On a drone's landing leg, a carbon strut of 16 mm diameter stands at right angles on a carbon skid of 10 mm. Design one side of the joint between them; a second piece closes it from the other side, in the plane of both tubes. From the skid's axis, the strut's end is 9 mm up. Foam sleeves on the skid begin 24 mm to each side of the strut's axis. A hard landing sends 87 N up the strut and 58 N square to both tubes. Neither tube is drilled here, and depots must be able to change a skid. The joint lands on wet gravel. 400 pieces are used each year.

With undrilled tubes the joint has to grip, so it is a clamp, split in the plane of the tubes. I mill it from 6061 and give it one screw pattern: two clear holes on one side, two M2.5 threads mirrored on the other. The same piece then serves both sides.

It is 46 mm long, which just fits between the sleeves, and reaches 35 mm above the skid's axis, which gives 26 mm of grip on the strut. With the lower half of the skid's barrel it is 43 mm high. The walls are 2.5 mm round the strut and 3 mm round the skid. A 3.8 mm web joins the two barrels and carries the screws. Next to the upper screw head its pocket thins the strut's wall to about 1.4 mm.

Each piece stops 0.2 mm short of the middle plane, so the pair can close on the tubes. The bore narrows below the strut's end and stops the tube there. A bead 3 mm wide thickens the mouth, where the 58 N side load bends the strut against it.

Each piece is anodised all over, 15 µm thick, and sealed, after it is milled and tapped. Bare aluminium corrodes where it touches wet carbon: the bores would pit, and the screws could seize before a depot changes a skid. Half of the coat grows outward, 7.5 µm on each flank, which takes 4 x 7.5 = 30 µm off the threads' pitch diameter. A plain 6H thread may leave a 6g screw only 20 µm, so I have the threads tapped to 6G, which adds 20 µm and leaves at least 10. The bores become 0.015 mm narrower, which the split takes up.

The part in FreeCAD (millimetres):

```python
"""Tee half. The joint's middle plane is z = 0, and the split face lies 0.2 above it; the skid lies along x, the strut along y."""

import FreeCAD as App
import Part
from FreeCAD import Vector

M25_CLEAR = 2.9
TUBE_D = 16
LEG_L = 227
SKID_D = 10
STRUT_FROM, STRUT_L = 80, 138
TEE_SOCKET_D, TEE_CROSS_D, TEE_H, TEE_L, TEE_WEB, TEE_SPLIT = 21, 16, 35, 46, 4, 0.4
TEE_SCREWS, TEE_HEAD, TEE_NECK, TEE_SHOULDER = ((15, 13.5), (11, 29)), 5, 24, 10
TEE_BEAD_D, TEE_BEAD_H = 23, 3
STRUT_END = LEG_L - STRUT_FROM - STRUT_L  # above the skid's axis


def tee_web():
    right = [(TEE_L / 2, 0), (TEE_L / 2, TEE_SHOULDER), (TEE_NECK / 2, TEE_H)]
    return [*right, *((-x, y) for x, y in reversed(right))]


def tee_bars(socket_d, cross_d):
    """The bar along the skid, and the round-ended one along the strut."""
    down = Vector(0, -1, 0)
    cross = Part.makeCylinder(cross_d / 2, TEE_L, Vector(TEE_L / 2, 0, 0), Vector(-1, 0, 0))
    socket = Part.makeCylinder(socket_d / 2, TEE_H - STRUT_END, Vector(0, TEE_H, 0), down)
    end = Part.makeSphere(socket_d / 2, Vector(0, STRUT_END, 0), down, 0, 90, 360)
    return [cross, socket.fuse(end).removeSplitter()]


points = [Vector(x, y, 0) for x, y in tee_web()]
web = Part.Face(Part.makePolygon(points + points[:1])).extrude(Vector(0, 0, TEE_WEB))
# bead round the socket's mouth
bead = Part.makeCylinder(TEE_BEAD_D / 2, TEE_BEAD_H, Vector(0, TEE_H, 0), Vector(0, -1, 0))

tee = web.multiFuse([bead, *tee_bars(TEE_SOCKET_D, TEE_CROSS_D)]).removeSplitter()
for bar in tee_bars(TUBE_D, SKID_D):
    tee = tee.cut(bar)

above = Part.makeBox(2 * TEE_L, 2 * TEE_L, TEE_L, Vector(-TEE_L, -TEE_L, TEE_SPLIT / 2))
tee = tee.common(above)

for x, y in TEE_SCREWS:
    tee = tee.cut(Part.makeCylinder(M25_CLEAR / 2, TEE_SOCKET_D, Vector(x, y, 0)))
    tee = tee.cut(Part.makeCylinder(TEE_HEAD / 2, TEE_SOCKET_D, Vector(x, y, TEE_WEB)))
    # M2.5, tapped to 6G: the anodising, 15 µm all over, narrows the thread
    tee = tee.cut(Part.makeCylinder(1.25, TEE_SOCKET_D, Vector(-x, y, 0)))

result = tee.removeSplitter()
Part.show(result)
```
